Four of these, 800 a year, hold a 60 kg bench-top robot cell to its bench, each with one M8 bolt put in from above. Taking the outer face of the cell's upright 5 mm steel side plate as zero, the bolt and its tool have to stand clear of that plate, and the foot may reach 40 mm outward; the bench is level with the plate's lower edge. At the near rear foot a 1.5 mm port plate is later screwed flat on the side plate's outer face; it begins 17 mm behind the bolt's axis, and its lower edge lies 10.5 mm above the bench. A person who pushes the top with 200 N, 800 mm above the bench, pulls on two bolts with about 170 N each, the cell's own weight left out, across a base some 480 mm wide.

This is a tab that a bolt pulls down while the side plate pulls up. I cut it from 10 mm S235 and weld it to the side plate, so it is coated with the frame and adds no screws.

The 9 mm hole stands 12 mm out. An M8 washer, 16 mm across, then leaves 4 mm for the weld and the paint. The tab ends at 25 mm, which keeps 8.5 mm of metal beyond the hole and adds little to the cell's width. At 170 N the bending is 170 x 12 / (44 x 10²/6), about 3 MPa, so the thickness is ample. The 44 mm width gives a long weld. On the near rear foot the port plate lies only 0.5 mm above the tab's last 5 mm, so there the top weld must stop 7 mm short of the tab's rear end; the 37 mm left are ample for 170 N. Its outer end is a half circle, so no corner catches a sleeve at the bench's edge.

The model, in build123d:

```python
"""Foot."""

from build123d import *

FOOT_W = 44
FOOT_OUT = 25
FOOT_T = 10
CENTRE = [(0, 0)]


def level(z):
    return Plane.XY.offset(z)


def drill(face, d, depth, spots=CENTRE):
    with Locations(face), Locations(*spots):
        Cylinder(d / 2, depth, align=(Align.CENTER, Align.CENTER, Align.MAX), mode=Mode.SUBTRACT)


with BuildPart() as foot:
    with BuildSketch():
        with Locations((0, FOOT_OUT - FOOT_W / 2)):
            Circle(FOOT_W / 2)
            Rectangle(FOOT_W, FOOT_W, align=(Align.CENTER, Align.MAX))
        Rectangle(FOOT_W, 2 * FOOT_W, align=(Align.CENTER, Align.MAX), mode=Mode.SUBTRACT)
    extrude(amount=FOOT_T)
    drill(level(FOOT_T), 9, FOOT_T, [(0, 12)])  # for an M8 bolt into the bench

result = foot.part
```
